A ring gear and a crossed-roller bearing lie one above the other in the same 50.99 mm seat of a robot's wrist. We need the piece between them, so that one set of screws clamps both.

Taking the ring gear's top as zero, the bearing's outer ring begins at 1.8 mm. Its flat runs from 47.5 to 51 mm diameter. Inside that, the bearing's inner ring, up to 43.5 mm, and a 43 mm carrier turn with the hand and must never be touched. The screws press with about 4,000 N in all. The piece drops in by hand. 20 a year.

A plain flat ring is enough, 1.8 mm high to fill the gap exactly. Its two faces must be parallel, or the clamping would tilt the bearing, so it is turned, bored and parted off to length.

The outside is 50.85 mm, 0.14 mm free in the seat, since the ring gear and bearing centre themselves and the spacer need not.

The 48 mm bore keeps it wholly on the bearing's outer ring and 2.2 mm away from the inner ring all round. What remains is a band 1.4 mm wide, or 221 mm². The clamping gives 4,000 / 221 = 18 MPa, so 7075 is ample and lighter than steel.

The model, in build123d:

```python
"""Bearing spacer."""

from functools import cache
from build123d import *

PIVOT_BUSH = (6, 8, 4, 12, 1)  # PTFE-lined: bore, outside, width, flange, its width; bears 2500 N, gets 1120 at peak torque
PLANET_BUSH = (4, 5.5, 4)
SHAFT_BEARING = (8, 16, 4)  # 618/8, open: bears 590 N, gets 520
SHAFT_NEEDLES, PILOT_NEEDLES = (8, 12, 8), (6, 10, 8)  # HK0808 and HK0608
PULLEY_BEARING = (5, 13, 4)  # 695: bears 430 N, gets 290
OUTPUT_BEARING = (40, 51, 5)  # slim crossed roller bearing: bears 2500 N, gets 1160 with peak torque at the paddle's tip
PILOT_PLAY = 0.04
TIGHT = 0.01
END_PLAY = 0.05
GEAR_Z = 28.7
GEAR_W = 4
OUTPUT_Z = 34.5
RETAINER_BORE = 48


def corners(x0, y0, x1, y1):
    return [(x0, y0), (x1, y0), (x1, y1), (x0, y1)]


def outline(points, radius=0):
    """A flat face through the points, with its corners rounded."""
    turning = sum(a[0] * b[1] - a[1] * b[0] for a, b in zip(points, [*points[1:], points[0]]))
    with BuildSketch(mode=Mode.PRIVATE) as sketch:
        Polygon(*(points if turning > 0 else points[::-1]), align=None)
        if radius:
            fillet(sketch.vertices(), radius)
    return sketch.sketch


def half_section(points):
    """The (radius, z) outline of a round piece."""
    return Plane.XZ * outline(points)


PIVOT_SEAT, PLANET_SEAT, SHAFT_SEAT, NEEDLE_SEAT, PILOT_SEAT, PULLEY_SEAT, OUTPUT_SEAT = (
    size[1] - TIGHT for size in (PIVOT_BUSH, PLANET_BUSH, SHAFT_BEARING, SHAFT_NEEDLES, PILOT_NEEDLES, PULLEY_BEARING, OUTPUT_BEARING))


def turned(profile):
    with BuildPart() as piece:
        revolve(half_section(profile))
    return piece.part


SUN_TOP = GEAR_Z + GEAR_W
RING_GEAR_D = OUTPUT_SEAT - PILOT_PLAY
BEARING_SPACER = corners(RETAINER_BORE / 2, SUN_TOP, RING_GEAR_D / 2 - END_PLAY, OUTPUT_Z)


@cache
def make_bearing_spacer():
    """Between the ring gear and the output bearing's outer ring. The ring gear's top lies at z = 32.7 here, not at zero."""
    return turned(BEARING_SPACER)


result = make_bearing_spacer()
```
